About 100 robot stands a year need a plate that carries the arm on top of four uprights.

From the plate's centre:
- Above: the arm's round foot, Ø190. It has four Ø8.5 holes on a Ø170 circle at 45°, 135°, 225° and 315°, through 13 mm of metal. On the same circle, at 0° and 180°, are a hole and a radial slot for Ø8 dowels, 10 mm deep.
- Below: four steel collars, Ø48, at (±120, ±120), each with an M10 thread 19 mm deep.

The arm tips the plate with up to 330 N m in any direction and twists it with 330 N m about the vertical. Arm and payload weigh 43.5 kg.

The arm has to return to the same position after removal. The underside between the collars may not be accessible once the stand is built. Indoor use.

With no access from below, the arm's M8 screws must thread into the plate itself. At 12 mm thick it gives them 1.5 diameters of thread, and M8 × 25 screws fill it exactly after the foot's 13 mm.

Strength follows easily. The worst tipping direction is across a diagonal: 330 / 0.339 = 970 N at one corner, 85 mm outside the M8 hole. Across the 232 mm of plate left there, that is about 15 MPa, low for 6061-T6.

The blank is laser-cut, 290 mm square with 25 mm corner radii, so it covers the collars fully. Holes are then drilled, tapped and reamed. In aluminium it weighs under 3 kg.

Two reamed Ø7.98 holes grip the dowels, which bring the arm back to its place. Four Ø11 holes pass the M10 screws from above, outside the foot.

The part in CadQuery (millimetres):

```python
"""Top plate."""

import math
import cadquery as cq

GRIP = 0.02
CLEARANCE = {3: 3.4, 4: 4.5, 5: 5.5, 6: 6.6, 8: 8.5, 10: 11, 20: 22}


def polar(radius, degrees):
    return radius * math.cos(math.radians(degrees)), radius * math.sin(math.radians(degrees))


FOOT_CIRCLE = 170
FOOT_SCREW = 8
FOOT_DOWEL = 8
FOOT_BOLTS = (45, 135, 225, 315)
FOOT_DOWELS = (0, 180)
TRUSS_PITCH = 240
COUPLER_SCREW = 10
TOP_PLATE, TOP_CORNER = (290, 12), 25
CORNERS = ((1, 1), (-1, 1), (-1, -1), (1, -1))


def round_places(radius, angles):
    return [polar(radius, a) for a in angles]


def corner_places(at):
    return [(i * at[0], j * at[1]) for i, j in CORNERS]


CHORD_AT = (TRUSS_PITCH / 2, TRUSS_PITCH / 2)

result = (
    cq.Workplane("XY")
    .box(TOP_PLATE[0], TOP_PLATE[0], TOP_PLATE[1], centered=(True, True, False))
    .edges("|Z")
    .fillet(TOP_CORNER)
    .faces(">Z")
    .workplane(origin=(0, 0, TOP_PLATE[1]))
    .pushPoints(corner_places(CHORD_AT))
    .hole(CLEARANCE[COUPLER_SCREW])
    .pushPoints(round_places(FOOT_CIRCLE / 2, FOOT_BOLTS))
    .hole(FOOT_SCREW)
    .pushPoints(round_places(FOOT_CIRCLE / 2, FOOT_DOWELS))
    .hole(FOOT_DOWEL - GRIP)
)
```
